1,000 hollow shafts a year, each carrying the rotor of a robot joint and driving its gear at up to 2,020 rpm. Peak torque is 3.3 N m, and thrust 144 N either way. Stations run in mm rearward from the gear cam's seating face.

Outside: cam with 40 bore, 0 to 3, and six M3 on PCD 34 from 0°; lip seal on 40, 5 to 10; located bearing 40 × 52 × 7, 13 to 20, with a 1.5 snap ring ahead of it; rotor sleeve of 46 bore, 27.5 to 52.5, put on from the rear; second bearing of the same size, 54 to 61; encoder hub of 39 bore, 62 to 65.5, bonded.

Inside: a slow tube 27 across passes through. Its bearing, 32 outside and 4 wide, lies from 57.5 to 61.5, and its 32 × 4 seal from 61.5 to 65.5. The cam end is greased.

Fits set this shaft, not strength. At the snap ring's groove, 38.5 outside and 30 inside, 3.3 N m makes about 0.5 MPa. What counts is that the seats run true to each other and the seal's land lasts. So it is 42CrMo4, turned from hollow bar, hardened at the land, with its seats ground in one holding.

The bore is 30 mm, which leaves 1.5 mm round the tube. At the nose it narrows to 28 mm, so that the M3 threads have 1.5 mm of steel on either side.

A 48 mm collar stops the rotor sleeve. Shoulders of 43 mm locate both bearings, and the front one is held between its shoulder and the snap ring.

At the rear, one 32 mm bore takes the tube's bearing and seal. Its mouth has a 1 mm lead-in for the seal's rim. About 3.5 mm of wall remains under the encoder hub.

The part in CadQuery (millimetres):

```python
"""Motor shaft. Carries the rotor, and the wave generator on its nose

z runs rearward, with the cam's seating face at z = -27: the brief's stations are z + 27.
"""

import cadquery as cq

EDGE, LEAD = 0.3, 0.5  # broken edge, lead-in chamfer
BOND = 0.05
PITCH = {2: 0.4, 2.5: 0.45, 3: 0.5, 4: 0.7, 5: 0.8, 24: 1}
CAM_Z = -27
CAM_PCD = 34
CAM_SCREWS = 6
SHEET_T, SHEETS, STACK_Z = 0.5, 48, 1.5
STACK_L = SHEET_T * SHEETS
STACK_END = STACK_Z + STACK_L
SLEEVE_BORE, SLEEVE_LIP = 46, 1
SHAFT_D = 40
BEARING_W = 7
FRONT_BEARING_Z, REAR_BEARING_Z = -14, 27
SHOULDER_D, COLLAR_D, COLLAR_W, SHAFT_END_Z, HUB_SEAT_D, HUB_SEAT_L = 43, 48, 3, 38.5, 39, 3.5
SHAFT_BORE, NOSE_BORE, NOSE_BORE_Z = 30, 28, -16
RING_T = 1.5
RING_GROOVE = 0.75
RING_SLOT = RING_T + 0.1
TUBE_BEARING_D, TUBE_BEARING_W, TUBE_SEAL_W = 32, 4, 4  # 6705, and its seal in the same bore
TUBE_SEAL_Z = SHAFT_END_Z - TUBE_SEAL_W
TUBE_BEARING_Z = TUBE_SEAL_Z - TUBE_BEARING_W
RAMP = 1  # length of a lead-in that a seal passes
CAM_TAP = 7


def chamfered(corners):
    """(diameter, z) points of a turned outline; a third number chamfers that corner."""
    points = []
    for k, (d, z, *size) in enumerate(corners):
        if not size:
            points.append((d, z))
            continue
        for other in (corners[k - 1], corners[(k + 1) % len(corners)]):
            way = cq.Vector((other[0] - d) / 2, other[1] - z).normalized() * size[0]
            points.append((d + 2 * way.x, z + way.y))
    return points


def turned(corners):
    section = cq.Workplane("XZ").polyline([(d / 2, z) for d, z in chamfered(corners)]).close()
    return section.revolve(360, (0, 0, 0), (0, 1, 0))


def ring(bore, outside, z0, z1):
    return turned([(bore, z0), (outside, z0), (outside, z1), (bore, z1)])


def tap(body, m, depth):
    """Tapped cam screw holes, rearward from the cam's seating face."""
    for d, length in ((m, depth), (m - PITCH[m], depth + 2 * PITCH[m])):
        holes = (
            cq.Workplane("XY", origin=(0, 0, CAM_Z))
            .polarArray(CAM_PCD / 2, 0, 360, CAM_SCREWS)
            .circle(d / 2)
            .extrude(length)
        )
        body = body.cut(holes)
    return body


RETAINER_Z = FRONT_BEARING_Z + BEARING_W
SLEEVE_Z, SLEEVE_END, SHAFT_MOUTH_D = STACK_Z - SLEEVE_LIP, STACK_END, TUBE_BEARING_D + 2 * EDGE
SLEEVE_SEAT = SLEEVE_BORE - BOND
MOTOR_HUB_SEAT = HUB_SEAT_D - BOND
SHAFT = [
    (SHAFT_MOUTH_D, SHAFT_END_Z), (MOTOR_HUB_SEAT, SHAFT_END_Z, EDGE), (MOTOR_HUB_SEAT, SHAFT_END_Z - HUB_SEAT_L - LEAD),
    (SHAFT_D, SHAFT_END_Z - HUB_SEAT_L - 2 * LEAD), (SHAFT_D, REAR_BEARING_Z), (SHOULDER_D, REAR_BEARING_Z), (SHOULDER_D, SLEEVE_END),
    (SLEEVE_SEAT, SLEEVE_END, LEAD), (SLEEVE_SEAT, SLEEVE_Z), (COLLAR_D, SLEEVE_Z), (COLLAR_D, SLEEVE_Z - COLLAR_W, EDGE),
    (SHOULDER_D, SLEEVE_Z - COLLAR_W), (SHOULDER_D, RETAINER_Z), (SHAFT_D, RETAINER_Z), (SHAFT_D, CAM_Z, LEAD),
    (NOSE_BORE, CAM_Z, EDGE), (NOSE_BORE, NOSE_BORE_Z), (SHAFT_BORE, NOSE_BORE_Z + 1), (SHAFT_BORE, TUBE_BEARING_Z),
    (TUBE_BEARING_D, TUBE_BEARING_Z), (TUBE_BEARING_D, SHAFT_END_Z - RAMP)]

shaft = turned(SHAFT)
shaft = shaft.cut(ring(SHAFT_D - 2 * RING_GROOVE, SHAFT_D, FRONT_BEARING_Z - RING_SLOT, FRONT_BEARING_Z))
shaft = tap(shaft, 3, CAM_TAP)

result = shaft
```
